Base plate of the frame of a robotic mower of 187 kg, or 217 kg with paint; it carries batteries and electronics in wet grass. Datum: centre line over the rear axle, x left, y rearward, mm.
- Through it: caster sleeves Ø55 (±329,−951); hoop sockets Ø50 (±328,−320); hood pins Ø8 (±258,51),(±316,−171).
- M8: stays (±235,143).
- M6: two 16 kg batteries, 140×376 about (±108,−112); console (±196,146),(±196,218); panel (0,−753),(±115,−753).
- M5: driver 156×70 (−185,−655); computer 166×80 (120,−364); x-pairs 76 (−235,−420),(−248,−535), 126 (−116,−394), 138 (−134,−338),(−125,−480),(−125,−540); y-pair 194 (145,−585); accessories (±299,−897),(±284,−868).
- Board standoffs 120×140 (145,−585).
- Lead openings Ø32: (±278,−238),(0,104),(70,104),(−76,−720),(40,−480).
- Turning below: crank bosses Ø34×8 (±150,−735),(±150,−439); disc Ø88×8 (0,−439), axes 18 under the top.
- Welded on top: covers 20×40×3 over the four crank slots.
- Tubes 40 wide run from the sleeves to (±235,−778).
- Hood edge: (±153,−770),(±294,−720),(±344,−202),(±262,112); console ends at y 240.
- 300 a year.

Most of this machine is located from one plate, so I cut all but the tapped holes in one laser setting and keep the plate flat. It is 3 mm S235, which welds readily to the frame below and takes clinch nuts for the batteries and electronics; nobody then needs a spanner underneath.

The outline follows the hood's edge and widens to 730 mm at the hoop sockets. In front, two 48 mm strips cover the 40 mm tubes and end in rings round the caster sleeves. That gives a plate about 1,225 mm long.

Sleeves and sockets pass through with 0.4 mm on the diameter, enough to slide in before welding. The crank bosses get 16 × 36 mm slots. The bosses stop 1 mm below the plate's top, so the welded covers clear them and keep clippings out. The 88 mm disc is only about 83 mm long where it meets the plate's underside, so an 11 × 86 mm slot clears it and leaves little opening for clippings. The accessory holes are tapped M5. The plate is powder coated after welding, with threads and clinch holes masked.

The model, in FreeCAD:

```python
"""Floor. z is measured up from the ground, so the plate lies from 365 to 368."""

import FreeCAD as App
import Part
from FreeCAD import Vector
from math import atan2, cos, degrees, hypot, radians, tan

SKIN = 1.5
LIGHT = 2
PLATE = 3
CRANK_T = 8
CLEAR = {3: 3.4, 4: 4.5, 5: 5.5, 6: 6.6, 8: 9, 10: 11, 12: 13}  # clearance holes
CLINCH_HOLE = {4: 5.4, 5: 6.4, 6: 8.7}
STANDOFF_D = 4.2
FLOOR_Z = 368
UNDER_Z = FLOOR_Z - PLATE
RAIL_W = 40
RAIL_X = 235
RAIL_KNEE_Y = -778
BAY_X = 245
BAY_REAR_Y = 198
TAIL_Y = 240
SOCKET_X = 328
SOCKET_Y = -320
SOCKET_D = 50
OUTRIGGER_X = 365
OUTRIGGER_FACE = 40
OUTRIGGER_WING = 105
ARM_SCREWS = (62, 94)
SWIVEL_X = 329
SWIVEL_Y = -951
SLEEVE_D = 55
ARM_ANGLE = degrees(atan2(SWIVEL_X - RAIL_X, RAIL_KNEE_Y - SWIVEL_Y))
ARM_L = hypot(SWIVEL_X - RAIL_X, RAIL_KNEE_Y - SWIVEL_Y)
ROCK_Y = (-735, -439)
CRANK_X = 150
LEVER_DISC = 88
CRANK_SLOT, LEVER_SLOT = (CRANK_T + 8, 36), (CRANK_T + 3, LEVER_DISC - 2)  # in the floor
HOOD_Z = FLOOR_Z + 4
HOOD_NOSE, HOOD_CHIN, HOOD_PEAK, HOOD_HEEL = (225, -764, 520), (294, -720, HOOD_Z), (250, -212, 585), (262, 112, HOOD_Z)
SILL_Y = -55
SILL_W = 28
SILL_RISE = 6
HOOD_PIN_SPAN = 230
HOOD_PIN_SPIGOT = 8
PANEL_FOOT = (153, -770)
CONSOLE_X = 212
STAY_FOOT = (235, 143)
BATTERY_X = 108
BATTERY_Y = -112
BATTERY_HOLES = (140, 376)
DRIVER_HOLES = (156, 70)
COMPUTER_HOLES = (166, 80)
SMALL_HOLES = 76
FUSE_BLOCK = ((112, 36, 36), 22, 5, 1)
PLUS_BLOCK = ((124, 36, 30), 24, 5, 1)
CONTROLLER_HOLES = (140, 120)
COVER_SPAN = 194
SIDES = (1, -1)


def cosd(angle):
    return cos(radians(angle))


def tand(angle):
    return tan(radians(angle))


def at(x, y, z=0.0, yaw=0.0):
    """A place, turned about z by yaw."""
    return App.Placement(Vector(x, y, z), App.Rotation(Vector(0, 0, 1), yaw))


def grid(dx, dy, z=0.0):
    """Places at the corners of a rectangle, or at the ends of a line if a side is 0."""
    return [at(x, y, z) for y in sorted({-dy / 2, dy / 2}) for x in sorted({-dx / 2, dx / 2})]


def on(frames, *places):
    """Every place in every frame."""
    return [frame * place for frame in frames for place in places]


def pair(x, y, z, yaw=0.0):
    """A frame on the left with its x outward, and its twin on the right."""
    return [at(x, y, z, yaw), at(-x, y, z, 180 - yaw)]


def flipped(points):
    return [(-p[0], *p[1:]) for p in points]


def both_sides(points):
    """A symmetric outline from its left half."""
    return list(points) + flipped(points)[::-1]


def on_plane(corners, *point):
    """The point with its one missing coordinate chosen so that it lies in the plane of three corners."""
    a, b, c = [Vector(*corner) for corner in corners]
    normal, k = (b - a).cross(c - a), point.index(None)
    known = Vector(*[v or 0 for v in point])
    return tuple((a - known).dot(normal) / normal[k] if v is None else v for v in point)


def pierce(shape, d, *places, reach=6):
    """Holes through a sheet that lies on either side of the places."""
    return shape.cut([Part.makeCylinder(d / 2, 2 * reach, place.Base - Vector(0, 0, reach)) for place in places])


def slot(size, radius, x, y):
    """A cutter with rounded corners, centred at x, y, that reaches through the plate."""
    box = Part.makeBox(size[0], size[1], PLATE + 2, Vector(x - size[0] / 2, y - size[1] / 2, UNDER_Z - 1))
    return box.makeFillet(radius, [e for e in box.Edges if e.BoundBox.ZLength > 1])


HOOD_HIP = on_plane((HOOD_NOSE, HOOD_CHIN, HOOD_PEAK), None, -202, HOOD_Z)
FLANKS = ((HOOD_CHIN, HOOD_HIP), (HOOD_HIP, HOOD_HEEL))  # lower edges of the hood's front and rear sides


def flank_frames(k, y):
    """Both frames on the lower edge of a hood side at y, x outward, and the side's lean from upright."""
    (x0, y0, _), (x1, y1, _) = FLANKS[k]
    frames = pair(x0 + (x1 - x0) * (y - y0) / (y1 - y0), y, HOOD_Z, -degrees(atan2(x1 - x0, y1 - y0)))
    peak = frames[0].inverse().multVec(Vector(*HOOD_PEAK))
    return frames, degrees(atan2(-peak.x, peak.z))


SILL_EDGES, SILL_LEAN = flank_frames(1, SILL_Y)
SILLS = on(SILL_EDGES, at(-(SILL_RISE + LIGHT) * tand(SILL_LEAN) - SKIN / cosd(SILL_LEAN) - SILL_W / 2, 0, SILL_RISE))
HOOD_PINS = on(SILLS, *grid(0, HOOD_PIN_SPAN, FLOOR_Z - HOOD_Z - SILL_RISE))
PANEL_SEATS = [at(x, PANEL_FOOT[1] + 17, FLOOR_Z) for x in (-115, 0, 115)]
ARM_MOUNTS = on(pair(SWIVEL_X, SWIVEL_Y, FLOOR_Z, 90 + ARM_ANGLE), *[at(x, 0) for x in ARM_SCREWS])
CONSOLE_SEATS = [at(side * (CONSOLE_X - 16), y, FLOOR_Z) for side in SIDES for y in (146, 218)]
SWIVELS = [at(side * SWIVEL_X, SWIVEL_Y, FLOOR_Z) for side in SIDES]
SOCKETS = pair(SOCKET_X, SOCKET_Y, FLOOR_Z)
STAY_FEET = pair(*STAY_FOOT, FLOOR_Z)
BATTERIES = [at(side * BATTERY_X, BATTERY_Y, FLOOR_Z) for side in SIDES]
DRIVER = at(-185, -655, FLOOR_Z, 180)
COMPUTER_AT, CONTROLLER_AT = at(120, -364, FLOOR_Z), at(145, -585, FLOOR_Z, 90)
MINUS_BAR, FUSE, BUSBARS = at(-134, -338, FLOOR_Z), at(-116, -394, FLOOR_Z), [at(-125, y, FLOOR_Z) for y in (-480, -540)]  # the live busbar, then the switched one
CONTACTOR, CONVERTER = at(-235, -420, FLOOR_Z), at(-248, -535, FLOOR_Z, 180)
BATTERY_SEATS = on(BATTERIES, *grid(*BATTERY_HOLES))
UNIT_SEATS = [*on([DRIVER], *grid(*DRIVER_HOLES)), *on([COMPUTER_AT], *grid(*COMPUTER_HOLES)), *on([CONTACTOR, CONVERTER], *grid(SMALL_HOLES, 0)),
              *on([FUSE], *grid(FUSE_BLOCK[0][0] + 14, 0)), *on([MINUS_BAR, *BUSBARS], *grid(PLUS_BLOCK[0][0] + 14, 0))]
COVER_SEATS = on([CONTROLLER_AT], *grid(COVER_SPAN, 0))
BLADE_WAY, HOOP_WAY, BAY_WAY, TAIL_WAY, NOSE_FLOOR_WAY = (40, -480), (278, -238), (0, 104), (70, 104), (-76, -720)
GLAND_AT, *GROMMETS = [at(*place, FLOOR_Z) for place in (BLADE_WAY, HOOP_WAY, *flipped([HOOP_WAY]), BAY_WAY, TAIL_WAY, NOSE_FLOOR_WAY)]
GROMMET_HOLE = 32

edge = [(PANEL_FOOT[0], PANEL_FOOT[1] - 2), (HOOD_CHIN[0] + 4, HOOD_CHIN[1] - 6), (SOCKET_X, SOCKET_Y - OUTRIGGER_WING),
        (OUTRIGGER_X, SOCKET_Y - OUTRIGGER_FACE), (OUTRIGGER_X, SOCKET_Y + OUTRIGGER_FACE), (HOOD_HIP[0] + 4, HOOD_HIP[1]),
        (HOOD_HEEL[0] + 4, HOOD_HEEL[1]), (BAY_X + 12, BAY_REAR_Y - 16), (CONSOLE_X + 5, TAIL_Y)]
corners = [Vector(x, y, UNDER_Z) for x, y in both_sides(edge)]
floor = Part.Face(Part.makePolygon(corners + corners[:1])).extrude(Vector(0, 0, PLATE))
tail_corners = [e for e in floor.Edges if e.BoundBox.ZLength > 1 and abs(e.CenterOfMass.y - TAIL_Y) < 0.01]
floor = floor.makeFillet(8, tail_corners)

strips = []  # cover strips of the front arms, ringing the sleeves
for frame in pair(SWIVEL_X, SWIVEL_Y, UNDER_Z, 90 + ARM_ANGLE):
    strip = Part.makeBox(ARM_L + 45, RAIL_W + 8, PLATE, Vector(0, -(RAIL_W + 8) / 2, 0))
    strips.append(strip.transformed(frame.toMatrix()))
    strips.append(Part.makeCylinder(SLEEVE_D / 2 + 6, PLATE, frame.Base))
floor = floor.fuse(strips).removeSplitter()

slots = [slot(CRANK_SLOT, 3, side * CRANK_X, y) for side in SIDES for y in ROCK_Y]  # room for the crank bosses
slots.append(slot(LEVER_SLOT, 1.5, 0, ROCK_Y[1]))  # slot of the lift lever
floor = floor.cut(slots)

floor = pierce(floor, SLEEVE_D + 0.4, *SWIVELS)
floor = pierce(floor, SOCKET_D + 0.4, *SOCKETS)
floor = pierce(floor, GROMMET_HOLE, *GROMMETS)
floor = pierce(floor, GROMMET_HOLE + 0.4, GLAND_AT)
floor = pierce(floor, HOOD_PIN_SPIGOT + 0.2, *HOOD_PINS)
floor = pierce(floor, CLINCH_HOLE[6], *BATTERY_SEATS)
floor = pierce(floor, CLINCH_HOLE[5], *UNIT_SEATS, *COVER_SEATS)
floor = pierce(floor, STANDOFF_D, *on([CONTROLLER_AT], *grid(*CONTROLLER_HOLES)))
floor = pierce(floor, CLEAR[6], *PANEL_SEATS, *CONSOLE_SEATS)
floor = pierce(floor, CLEAR[8], *STAY_FEET)
floor = pierce(floor, 5, *ARM_MOUNTS)

result = floor
Part.show(result)
```
